Both long sides of a positioning stage need closing so that fingers and dropped screws stay away from the guides, and one part should serve left and right, which makes 500 a year. It lies flat against the base's side, which has three M2 threads 176 mm apart, 6 mm above the optical table; from the middle thread, the housing's face is 201.0 mm away one way and the end plate's notch ends 201.2 mm away the other way. That notch is 36.7 mm high from the table and 2 mm deep, the outside must end flush with it, a moving bracket passes 37.5 mm above the table, and the cover must not touch the table.

Flat sheet is enough, since the cover carries nothing. I take 2 mm 5052 aluminium, which fills the notch's depth and ends flush. It is laser cut to 401.5 × 36 mm, then countersunk, chamfered and anodised.

At that length it has 0.25 mm of play at the housing and 0.45 at the end plate. Standing 0.5 mm off the table, its top edge is at 36.5: 0.2 mm under the notch and 1 mm below the moving bracket.

The three holes are symmetrical about the middle, so the same part turned round fits the other side. Their countersinks are 4.5 mm wide and run 1.05 deep into 2.4 mm holes, which sinks an M2 head and leaves 0.95 mm of straight hole under it. All outline edges are broken by 0.3 mm, because hands meet them when the stage is lifted.

The model, in FreeCAD:

```python
"""Side cover, drawn lying on its inner face: X runs from the middle hole, Y is the height above the table, and Z points outwards."""

import FreeCAD as App
import Part
from FreeCAD import Vector

CLEAR = {2: 2.4, 3: 3.4, 4: 4.5, 6: 6.6}
CSINK = {2: 4.5, 3: 6.8}
BREAK = 0.3
SKIRT_Z = 0.5  # covers, end plate and housing stay clear of the table, so that only the base bears on it
COVER_L = 401.5
COVER_H = 36
COVER_T = 2
COVER_HOLES, COVER_HOLE_Z = [-176, 0, 176], 6
COVER_SCREWS = [(x, COVER_HOLE_Z) for x in COVER_HOLES]


def drilled(shape, points, z, d, depth):
    for x, y in points:
        shape = shape.cut(Part.makeCylinder(d / 2, depth, Vector(x, y, z - depth)))
    return shape


def countersunk(shape, points, z, m, depth):
    shape = drilled(shape, points, z, CLEAR[m], depth)
    h = (CSINK[m] - m) / 2
    for x, y in points:
        shape = shape.cut(Part.makeCone(m / 2, CSINK[m] / 2, h, Vector(x, y, z - h)))
    return shape


cover = Part.makeBox(COVER_L, COVER_H, COVER_T, Vector(-COVER_L / 2, SKIRT_Z, 0))
flat_edges = [e for e in cover.Edges if e.BoundBox.ZLength < COVER_T / 2]
cover = cover.makeChamfer(BREAK, flat_edges)
cover = countersunk(cover, COVER_SCREWS, COVER_T, 2, COVER_T)

result = cover
Part.show(result)
```
